When a cabinet door is wide open, the 8 mm pin of its stay must step sideways into a notch by itself, and stay there until someone pushes the stay back by hand. Please design what pushes it.

It fixes to the upright flange of the stay's track, which has two tapped M3 holes, 10 mm apart. Take the hole nearer the hinges as origin; x runs toward the hinges, y away from the flange's face. The pin slides along y = 17.5, from x = −113 to x = 91. There it moves into the notch, to x = 87, y = 29. The pin's free tail reaches from 4 to 17.8 mm below the track's top, and the holes lie 13 mm below it. A few newtons on the seated pin are enough. The catch must let the pin pass along the whole slot. Outdoors, 500 a year.

One leaf spring can be both the foot and the moving part, with no pivot to rust. I use 301 spring strip, 0.8 mm thick and 9 mm wide. Centred on the screw holes it lies from 8.5 to 17.5 mm below the track's top, within the pin's free tail.

A 21 mm foot with two 3.4 mm holes lies flat on the flange, well clear of the passing pin. From a bend 6 mm beyond the first hole, a straight blade of 95 mm rises gently toward the pin's path. It is long enough to run on past the pin at the slot's end. The pin rides up the blade and loads it gradually.

The free blade is bent 14° further than drawn, which gives the preload: an estimated 3.7 N on the seated pin. The stress is highest as the pin passes some 60 mm from the bend, about 770 MPa, which calls for spring temper. The bend's inner radius is 4 mm, five thicknesses, so the hard strip doesn't crack.

CAD program (CadQuery, mm):

```python
"""Stay catch. A leaf spring that bears on the pin and pushes it into the track's notch; a push on the link frees it again.
x and y are the door's, not the brief's: x runs away from the hinges, the hole nearer them is at x = -100, and the flange's face at y = 4.5. The holes' axes lie at z = 0."""

import math
import cadquery as cq

CLEARANCE = {3: 3.4, 4: 4.5, 4.2: 4.5, 4.8: 5.2, 5: 5.5, 6: 6.6, 10: 11, 12: 13.5}
T = 1.5
DOOR_OPEN = 102
HINGE_X = -394
HINGE_Y = 8
STAY_X = -284
STAY_Y = 62
STAY_L = 300
STAY_PIN = 8
TRACK_Y = 22
TRACK_T = 3
CATCH_W = 9
CATCH_T = 0.8
CATCH_L = 95
CATCH_SCREW_XS = (-100, -90)


def stay_pivot(angle):
    """The stay's fixed pin, in x and y of the door when this is open by the angle."""
    c, s = math.cos(math.radians(angle)), math.sin(math.radians(angle))
    dx, dy = STAY_X - HINGE_X, STAY_Y - HINGE_Y
    return cq.Vector(HINGE_X + dx * c - dy * s, HINGE_Y + dx * s + dy * c)


def stay_slide(angle):
    """Where its other pin then stands along the door."""
    pivot = stay_pivot(angle)
    return pivot.x + math.sqrt(STAY_L ** 2 - (pivot.y - TRACK_Y) ** 2)


root = T + TRACK_T
knee = cq.Vector(CATCH_SCREW_XS[0] - 6, root)
to_pin = cq.Vector(stay_slide(DOOR_OPEN), TRACK_Y) - knee
blade_angle = math.atan2(to_pin.y, to_pin.x) + math.asin((STAY_PIN / 2 + CATCH_T - 0.2) / to_pin.Length)
blade = cq.Vector(math.cos(blade_angle), math.sin(blade_angle))

tip = knee + blade * CATCH_L
inner_tip = tip + cq.Vector(blade.y, -blade.x) * CATCH_T
inner_knee = knee + cq.Vector(CATCH_T / math.tan(blade_angle / 2), CATCH_T)
end_x = CATCH_SCREW_XS[1] + 5
bend_r = 5 * CATCH_T

leaf = (
    cq.Workplane("XY")
    .polyline([
        (tip.x, tip.y),
        (knee.x, knee.y),
        (end_x, root),
        (end_x, root + CATCH_T),
        (inner_knee.x, inner_knee.y),
        (inner_tip.x, inner_tip.y),
    ])
    .close()
    .extrude(CATCH_W / 2, both=True)
    .edges(cq.selectors.NearestToPointSelector(knee.toTuple()))
    .fillet(bend_r + CATCH_T)
    .edges(cq.selectors.NearestToPointSelector(inner_knee.toTuple()))
    .fillet(bend_r)
)

screw_holes = (
    cq.Workplane("XZ", origin=(0, root + CATCH_T, 0))
    .pushPoints([(x, 0) for x in CATCH_SCREW_XS])
    .circle(CLEARANCE[3] / 2)
    .extrude(CATCH_T)
)

result = leaf.cut(screw_holes)
```
